- Job: one of two lengthwise walls in the welded chassis of a 10 t lifting robot.
- Datum: y from the robot's middle, z from the hall floor.
- Ends meet the end walls at y ±1,433. Floor plates lie below z 45; top plates above z 359, but only beyond y ±640.
- Four cross walls, 10 mm thick and also z 45 to 359, must pass through at y ±395 and ±655.
- Must let through: looms within y ±252, z 120 to 294, but not in the corners of that area; hoses and sensor leads at y ±(465 to 603), z 105 to 168; end looms at y ±(1,385 to 1,410), z 175 to 310.
- Load: 7 kN m of upright bending, sagging, constant between y ±525.
- Dry hall; painted with the frame.
- 80 a year.

The wall has to be stiff upright and still let looms, hoses and four cross walls through. A flat 10 mm S355 plate, 2,866 x 314 mm, does this, and laser cutting makes every opening in one run.

Each cross wall gets a slot 10.2 mm wide and 157 mm deep from the top edge. With matching slots from below in the cross walls, the plates lock together and locate themselves for welding. If the welds there carried nothing, 7 kN m on the remaining 157 mm would give 7,000,000 / 41,100 = 170 MPa. The weakest place would then be the 30 mm of plate between the slot's foot and the hose window. The push in the plate above that window would have to pass through it, 134.5 mm above the middle of the strip below the window: 7,000,000 / 134.5 = 52,000 N, and 52,000 / 299 = 174 MPa in shear, with bending still to add. S355 yields in shear at about 205 MPa.

So the welds are needed: fillets with a 4 mm throat on both faces of the plate, up both sides of each slot over its full 157 mm. The plate above the hose window then carries 45 MPa at most, which makes 45 x 10 / 8 = 56 MPa in the welds.

The middle window is 520 x 190 mm, centred on the height, where bending stress is lowest. The hose windows are 190 x 150 mm and end 30 mm from the cross walls' faces. An upright slot of 44 x 220 mm near each end takes the end looms. These windows have corner radii of 20 to 40 mm, which ease the stress there; the cross-wall slots keep square corners.

The part in FreeCAD (millimetres):

```python
"""Spine, drawn flat: x is the brief's y, y is its z (height over the floor), and the thickness runs along the program's z."""

import FreeCAD as App
import Part
from FreeCAD import Vector

SIDES = (-1, 1)
HALF_L = 1500
SHEET = 2
TOP_Z = 359
LINER_IN = 57
WEB_T = 8
WEB_Z = 45
WEB_OUT = LINER_IN + SHEET
WEB_IN = WEB_OUT + WEB_T
INNER_L = HALF_L - WEB_IN
RIB_T, RIB_PLAY = 10, 0.2
RIB_MID = (WEB_Z + TOP_Z) / 2
BULKHEAD_Y = (395, 655)
SPINE_WINDOW = (520, 190, 40)
HOSE_HOLE = (190, 150, 40)
HOSE_Z = 165
LOOM_IN = 105
LOOM_SLOT = (44, 220, 20)
LOOM_SLOT_Z = RIB_MID + 25
LIFT_Y = 525  # middle of the hose windows


def block(width, height, x, y):
    return Part.makeBox(width, height, RIB_T, Vector(x - width / 2, y - height / 2, 0))


def window(size, at):
    width, height, radius = size
    cutters = []
    for x, y in at:
        box = block(width, height, x, y)
        corners = [e for e in box.Edges if e.BoundBox.ZLength > RIB_T / 2]
        cutters.append(box.makeFillet(radius, corners))
    return cutters


plate = block(2 * INNER_L, TOP_Z - WEB_Z, 0, RIB_MID)
cutters = [block(RIB_T + RIB_PLAY, TOP_Z - WEB_Z, s * y, TOP_Z) for y in BULKHEAD_Y for s in SIDES]  # halving joints
cutters += window(SPINE_WINDOW, [(0, RIB_MID)])
cutters += window(HOSE_HOLE, [(s * LIFT_Y, HOSE_Z) for s in SIDES])
cutters += window(LOOM_SLOT, [(s * (HALF_L - LOOM_IN), LOOM_SLOT_Z) for s in SIDES])

result = plate.cut(cutters)
Part.show(result)
```
